Inside a small robot's torso each shoulder servo is held between a front and a rear plate, 34 mm apart, by two of these pieces, one on either face of its case, so 80,000 are needed a year. Taking the servo's output axis as zero, with the tail downward, the case runs from 10 mm above to 30 mm below and is 20 mm wide and 34 mm thick; each face has a 9 mm collar on the axis and screw holes 7 mm above and 27 mm below, at ±7 mm, and a wheel turns 1.5 mm outside one face. The plates have 2.4 mm holes at the same two heights, 3.5 mm in from the servo's face, and the rear one also has 2 mm pegs 2 mm above the axis; the servo stalls at 0.73 N m.

Four equal pieces a robot suit a stamping in 1 mm 5052-H32. Each is a flat plate on the servo's face with two flanges folded back beside the case. The flanges measure 34 mm over their outsides, so they fill the gap between the torso plates.

At stall the eight frame screws, each 24 mm from their common centre, carry 730 / (8 × 24) = 3.8 N each.

- Each flange has two drawn and tapped collars, which give 4.5 turns of M2. A nut could not be held there once the torso is closed.
- Both flanges have a 2.2 mm peg hole, so the same piece fits either face of either servo.
- The two screws near the axis are countersunk, because the wheel passes 0.5 mm above the sheet.
- The collar hole is 9.4 mm, so the screws locate the servo and the collar does not.

CAD program (CadQuery, mm):

```python
"""Shoulder mount. Lies on either face of a shoulder servo; its flanges take the frames' screws and the rear frame's pegs.
z is the servo's output axis, from the middle of the case's thickness; x runs down to the tail, so what lies above the axis has a negative x."""

import cadquery as cq

SHOULDER_Z = 65  # shoulder pitch axis above the hip roll axes
T = 1  # all brackets
BEND_R = 1
BEND_OUT = BEND_R + T
SCREW_D = 2
CLEAR_D = 2.2
SUNK_D = 3.2  # countersink for a small head, 3 across and 0.6 high
COLLAR_H = 0.8  # drawn and tapped M2 collars, as high as the metal gives: 4.5 turns, stronger than the screw
SERVO_NOSE, SERVO_TAIL, SERVO_W = 10, 30, 20
PLAIN_HALF = 17  # plain case, for plates that pass under the horn
SCREW_IN = 3  # case screws from the case's sides
CASE_V = SERVO_W / 2 - SCREW_IN
TAIL_HOLES = [(SERVO_TAIL - SCREW_IN, v) for v in (-CASE_V, CASE_V)]
NOSE_HOLES = [(SCREW_IN - SERVO_NOSE, v) for v in (-CASE_V, CASE_V)]
BOSS_D = 9
FRAME_IN = PLAIN_HALF
MOUNT_TAB = 3.5  # frame screws from the servo's faces
MOUNT_ROWS = (SHOULDER_Z + CASE_V, SHOULDER_Z - TAIL_HOLES[0][0])
MOUNT_PEG_Z = MOUNT_ROWS[0] - 5


def oblong(x0, x1, y0, y1):
    return [(x0, y0), (x1, y0), (x1, y1), (x0, y1)]


flat, root = FRAME_IN - BEND_OUT, PLAIN_HALF - BEND_R
nose, tail, tip = -SERVO_NOSE - 0.2, SERVO_TAIL + 1, PLAIN_HALF - MOUNT_TAB - 3
rows, peg = [SHOULDER_Z - z for z in MOUNT_ROWS], SHOULDER_Z - MOUNT_PEG_Z
screws = [(u, PLAIN_HALF - MOUNT_TAB) for u in rows]

# the bent sheet
mount = (
    cq.Workplane("YZ", origin=(nose, 0, 0))
    .moveTo(-FRAME_IN, tip)
    .lineTo(-FRAME_IN, root)
    .tangentArcPoint((-flat, PLAIN_HALF + T), relative=False)
    .lineTo(flat, PLAIN_HALF + T)
    .tangentArcPoint((FRAME_IN, root), relative=False)
    .lineTo(FRAME_IN, tip)
    .lineTo(FRAME_IN - T, tip)
    .lineTo(FRAME_IN - T, root)
    .tangentArcPoint((flat, PLAIN_HALF), relative=False)
    .lineTo(-flat, PLAIN_HALF)
    .tangentArcPoint((-FRAME_IN + T, root), relative=False)
    .lineTo(-FRAME_IN + T, tip)
    .close()
    .extrude(tail - nose)
)

# the flanges' gap between the screws, and their rounded corners
gap = (
    cq.Workplane("XZ")
    .polyline(oblong(peg + 3, rows[1] - 4, tip, root - 2))
    .close()
    .extrude(FRAME_IN, both=True)
)
mount = mount.cut(gap).edges("|Y").filter(lambda e: e.Center().z < root - 1).fillet(1.0)

# boss and case screws
mount = (
    mount.copyWorkplane(cq.Workplane("XY", origin=(0, 0, PLAIN_HALF + T)))
    .pushPoints([(0, 0)])
    .hole(BOSS_D + 0.4)
    .pushPoints(TAIL_HOLES)
    .hole(CLEAR_D)
    .pushPoints(NOSE_HOLES)
    .cskHole(CLEAR_D, SUNK_D, 90)
)

# collars, standing on the flanges' inner faces
for s in (-1, 1):
    mount = mount.union(
        cq.Workplane("XZ", origin=(0, s * (FRAME_IN - T), 0))
        .pushPoints(screws)
        .circle((SCREW_D + T) / 2)
        .extrude(s * COLLAR_H)
    )

# threads and peg holes
threads = cq.Workplane("XZ").pushPoints(screws).circle(SCREW_D / 2).extrude(FRAME_IN, both=True)
pegs = cq.Workplane("XZ").center(peg, PLAIN_HALF - MOUNT_TAB).circle(CLEAR_D / 2).extrude(FRAME_IN, both=True)

result = mount.cut(threads).cut(pegs)
```
